Each tuner post of a mandolin needs a bearing at the front of the headstock, which is 13.5 mm of maple under a 1.5 mm veneer. The post is 6 mm thick, turns slowly by hand and is also held in a 1.5 mm plate on the rear face; its string pulls sideways with 94 N, 21.5 mm from that face, and winds on a waist that begins 19.7 mm from it. The maple has an 8 mm hole and the veneer an 8.2 mm one, posts stand 23 mm apart, and the front is in plain view. The bearing must stay put without glue; 4,800 a year.

The string pulls beyond the bearing, so the load grows: 94 × 22.3 / 17.3 = 121 N at its front edge. The post leans in its clearance and bears near that edge, not along the whole bore. On a 6 mm post over 2 mm of length that is 10 MPa, which brass bears at hand speed, even dry. Free-machining brass C360 is turned from bar in one set-up and polished.

The shank is knurled and 8.1 mm across, a 0.1 mm press in the maple. It reaches 8 mm down, of which 6.5 mm sit in the maple, since the veneer's hole is clear. Its end tapers to 7.3 mm over the last 0.8 mm, so it starts straight and doesn't tear the wood.

An 11 mm flange stops it on the veneer and covers the hole's edge. It is 1.5 mm thick with a sloped rim and ends 3.2 mm below the winding waist, out of the string's way.

The bore is 6.1 mm, so the post turns freely.

CAD program (FreeCAD, mm):

```python
"""Bushing. Knurled where it is pressed into the headstock.

z = 0 on the front of the veneer, 15 mm from the headstock's rear face; z points out of the front.
"""

import FreeCAD as App
import Part
from FreeCAD import Vector

BUSH_D = 8.1
BUSH_L = 8
BUSH_BORE = 6.1
FLANGE_D = 11
FLANGE_T = 1.5

BUSH_SECTION = [(BUSH_D / 2 - 0.4, -BUSH_L), (BUSH_D / 2, -BUSH_L + 0.8), (BUSH_D / 2, 0), (FLANGE_D / 2, 0), (FLANGE_D / 2, FLANGE_T / 2), (FLANGE_D / 2 - 1, FLANGE_T)]

# half section in (radius, z), turned about z
section = [(BUSH_BORE / 2, -BUSH_L), *BUSH_SECTION, (BUSH_BORE / 2, FLANGE_T)]
points = [Vector(r, 0, z) for r, z in section]
profile = Part.Face(Part.makePolygon(points + points[:1]))
result = profile.revolve(Vector(0, 0, 0), Vector(0, 0, 1), 360)

Part.show(result)
```
